- Main load-bearing layer inside a bonded optical table top, under the drilled skin. It is the upper flange of the sandwich.
- Above it stand 1,728 plastic cups on a 25 mm grid, each with a foot about 11 mm across. They carry the skin and its instruments, 3,500 N in all.
- Below it is a steel honeycomb with open cells 30 mm across, covering 1,110 x 918 mm. Rubber blocks 50 mm wide lie beyond it at both short ends, out to 1,218 mm overall.
- The surrounding boards leave an opening of 1,222 x 922 mm.
- The layers around it are bonded with epoxy.
- Mass allowance: 120 kg. As much bending stiffness as that allows.
- One per table, 300 a year.

The cups' feet are smaller than the honeycomb's cells, so many of them stand over empty space. A solid plate bridges the cells, where a perforated one would lose area just where it is needed.

Steel gives the most stiffness in a thin flange. At 1218 x 918 mm, 12 mm of S235 weighs 1.118 m² x 0.012 x 7,850 = 105 kg. The next stock plate, 15 mm, would weigh 132 kg and break the allowance.

The outline leaves 2 mm to the boards on every side, so the plate drops in without trimming and the glue has room. It covers the honeycomb and both rubber blocks. The plate is laser cut, with 3 mm corner radii and no holes. The steel stays unpainted. Hot-rolled plate comes with mill scale, which can flake off and take the glue with it, so both faces are grit blasted to bare metal and then degreased just before bonding. That gives the epoxy a clean key on both faces.

The part in build123d (millimetres):

```python
"""Upper plate."""

from build123d import *

LENGTH = 1250
WIDTH = 950
SKIN_R = 3
WALL_IN, WALL_T, LINER_T, LINER_GAP = 2, 2, 10, 2  # a board lines each wall
INNER_L, INNER_W = (size - 2 * (WALL_IN + WALL_T + LINER_T) for size in (LENGTH, WIDTH))
PLATE_L, PLATE_W = INNER_L - 2 * LINER_GAP, INNER_W - 2 * LINER_GAP
UPPER_T = 12
length = PLATE_L
width = PLATE_W
thickness = UPPER_T
radius = SKIN_R

with BuildPart() as piece:
    with BuildSketch():
        RectangleRounded(length, width, radius) if radius else Rectangle(length, width)
    extrude(amount=thickness)

result = piece.part
```
